House the 4 mm pin on a solar lead so that it plugs into a standard PV female. That plug's 8.0 mm barrel is 22.5 mm long, its first 4.5 mm stepped to 9.2 mm with a 1.5 mm ring on 7.5 mm. Its two 4 mm wide arms reach 8.3 mm from the axis, with 0.7 mm hooks 8.4 mm past the shoulder and tips at 11.9 mm. From our tail, with the mating face at 51 mm, the pin has a 6.4 mm collar ending at 19 mm, a 3.25 mm groove from 26.3 to 28.2 mm and its tip at 38 mm. The tail takes 5.7 mm cable, a rubber seal 9.5 mm across, and an M14 x 1.5 nut seating at 12 mm, with twelve inner teeth to lock. Wrongly turned plugs mustn't make contact, and only a tool may part them. It takes 70 N, outdoors; 500,000 a year.

Snapping parts call for a tough plastic, so this is moulded in unfilled PA6 V0. The mouth is 9.7 mm, which squeezes the ring's cord by 27%, and the bore behind narrows to 8.1 mm with draft.

Three hooks, parted by 1 mm slits, reach 0.35 mm into the pin's path. They spring over the pin and drop into its groove, while its collar stops at 19 mm.

Two loops, 7.4 mm wide, take the arms. Their inner faces lie 8.45 mm from the axis, so each hook catches by 0.55 mm, on a raked face that a pull seats. The hooks end in 4.4 mm windows that only a tool enters. The slots flare at the mouth to guide the arms. At any other angle the flange stops their tips 11.9 mm short of home, before the contacts meet.

At the tail, a seat tapering from 9.4 to 8.6 mm squeezes the seal, and two pawls beside the collar lock the nut.

The part in CadQuery (millimetres):

```python
"""Male housing. The flange at the mouth stops a plug that is turned wrongly; the hooks lie sunk in windows that only a tool enters."""

from math import radians, sin
import cadquery as cq

DRAFT = 1
BODY_D = 18.8
SLEEVE_D = 12
MALE_L = 51
MOUTH_D, MOUTH_L, BORE_D, BORE_L = 9.7, 5, 8.1, 23
THREAD_D = 14
SEAT_Z = 12
RATCHET_R = 7.5
RATCHET_H = 0.55
PAWL_L = 2.5
GLAND_D, GLAND_NOSE, WAY_D = 9.4, (4.3, 7), 7.4  # the sleeve's tapered seat and the cable way
SLIT = 1
JACKET_Z = 10
CRIMP_L = 7
PIN_D = 4
COLLAR_D = 6.4
COLLAR_L = 2
PIN_SEAT = JACKET_Z + CRIMP_L + COLLAR_L
KEEPER_D, KEEPER_L, KEEPER_HOOK, KEEPER_Z = 6, 7, 0.35, MALE_L - BORE_L  # three hooks that lock the pin
LATCH_X = 8.3
LATCH_W = 4
LOOP_L = 8
LATCH_PLAY, LATCH_RAKE, LOOP_W = 0.15, 0.25, 7.4  # hook and loop are raked, so that a pull seats them
TOOL_WINDOW, KEY_FLANGE = 4.4, 1.6


def turned(profile):
    """A round body from its (radius, z) outline."""
    return cq.Workplane("XZ").polyline(profile).close().revolve(360, (0, 0, 0), (0, 1, 0))


GLAND_SEAT = [(WAY_D / 2, GLAND_NOSE[1]), GLAND_NOSE, (GLAND_D / 2, 0)]
PIN_BORE = [(PIN_D / 2 - KEEPER_HOOK, KEEPER_Z), (PIN_D / 2 - KEEPER_HOOK, KEEPER_Z - 0.7), (PIN_D / 2 + 0.05, KEEPER_Z - 1.7),
            (PIN_D / 2 + 0.12, PIN_SEAT), (COLLAR_D / 2 + 0.1, PIN_SEAT)]


def housing(nose, rib_end):
    """Gland seat, thread, ratchet pawls, collar and grip ribs; nose goes on from outside to inside."""
    body = turned([*GLAND_SEAT, (THREAD_D / 2, 0), (THREAD_D / 2, SEAT_Z - 0.02), (BODY_D / 2, SEAT_Z + 0.05),
                   (BODY_D / 2, SEAT_Z + 1.6), (SLEEVE_D / 2, SEAT_Z + 2), *nose])
    rib = (
        cq.Workplane("XY", origin=(0, 0, SEAT_Z + 1))
        .polyline([(SLEEVE_D / 2 - 0.5, -LATCH_W / 2 - 0.2), (BODY_D / 2 - 0.3, -LATCH_W / 2),
                   (BODY_D / 2 - 0.3, LATCH_W / 2), (SLEEVE_D / 2 - 0.5, LATCH_W / 2 + 0.2)])
        .close()
        .extrude(rib_end - SEAT_Z - 1)
    )
    pawl_x = RATCHET_R - 0.05
    pawl = (
        cq.Workplane("XY", origin=(0, 0, SEAT_Z - PAWL_L))
        .polyline([(pawl_x - 1.5, 0), (pawl_x - 1.5, -3), (pawl_x - 0.8, -3), (pawl_x + RATCHET_H, 0)])
        .close()
        .extrude(PAWL_L + 0.5)
    )
    for angle in (0, 180):
        body = body.union(rib.rotate((0, 0, 0), (0, 0, 1), angle))
        body = body.union(pawl.rotate((0, 0, 0), (0, 0, 1), angle + 90))
    return body


def latch_slots():
    side = [(TOOL_WINDOW / 2, MALE_L - LOOP_L), (TOOL_WINDOW / 2 + 0.1, MALE_L - 1),
            (TOOL_WINDOW / 2 + 0.7, MALE_L)]  # chamfered at the mouth
    slot = (
        cq.Workplane("YZ", origin=(SLEEVE_D / 2, 0, 0))
        .polyline(side + [(-y, z) for y, z in reversed(side)])
        .close()
        .extrude(BODY_D)
    )
    wall = LATCH_X + LATCH_PLAY
    drafted = (
        cq.Workplane("XZ")
        .polyline([(SLEEVE_D / 2, MALE_L - LOOP_L), (wall, MALE_L - LOOP_L),
                   (wall + LOOP_L * sin(radians(DRAFT)), MALE_L), (SLEEVE_D / 2, MALE_L)])
        .close()
        .extrude(BODY_D / 2, both=True)
    )
    slot = slot.intersect(drafted)
    return slot.union(slot.mirror("YZ"))


mouth, catch, root = MALE_L - MOUTH_L, MALE_L - LOOP_L, KEEPER_Z - KEEPER_L
inner, outer = LATCH_X + LATCH_PLAY, BODY_D / 2
guard = catch - TOOL_WINDOW - KEY_FLANGE

body = housing([(SLEEVE_D / 2, MALE_L - KEY_FLANGE - 0.3), (outer - 0.1, MALE_L - KEY_FLANGE), (outer - 0.1, MALE_L),
                (MOUTH_D / 2 + 0.4, MALE_L), (MOUTH_D / 2, MALE_L - 0.8), (MOUTH_D / 2, mouth), (BORE_D / 2 + 0.16, mouth),
                (BORE_D / 2, KEEPER_Z), (BORE_D / 2 - 0.07, root), (KEEPER_D / 2, root), (KEEPER_D / 2 - 0.1, KEEPER_Z),
                *PIN_BORE], guard)

slits = (
    cq.Workplane("XY", origin=(0, 0, root))
    .polarArray(PIN_D / 2, 0, 360, 3)
    .rect(KEEPER_D - PIN_D + 0.4, SLIT)
    .extrude(KEEPER_L, taper=-DRAFT / 2)
)

# loops that the hooks pass and catch behind
loops = (
    cq.Workplane("XY", origin=(0, 0, guard))
    .polyline([(0, -LOOP_W / 2 - 0.2), (outer - 0.1, -LOOP_W / 2), (outer, 0), (outer - 0.1, LOOP_W / 2),
               (0, LOOP_W / 2 + 0.2), (-outer + 0.1, LOOP_W / 2), (-outer, 0), (-outer + 0.1, -LOOP_W / 2)])
    .close()
    .extrude(MALE_L - guard)
    .cut(cq.Workplane("XY", origin=(0, 0, guard)).circle(SLEEVE_D / 2 - 0.2).extrude(MALE_L - guard))
)

window = (
    cq.Workplane("XZ")
    .polyline([(SLEEVE_D / 2, catch), (SLEEVE_D / 2, catch - TOOL_WINDOW + 0.1), (inner + 1, catch - TOOL_WINDOW),
               (inner + 1, catch + LATCH_RAKE), (inner, catch)])
    .close()
    .extrude(TOOL_WINDOW / 2, both=True)
)

result = (
    body.cut(slits)
    .union(loops)
    .cut(latch_slots())
    .cut(window)
    .cut(window.mirror("YZ"))
)
```
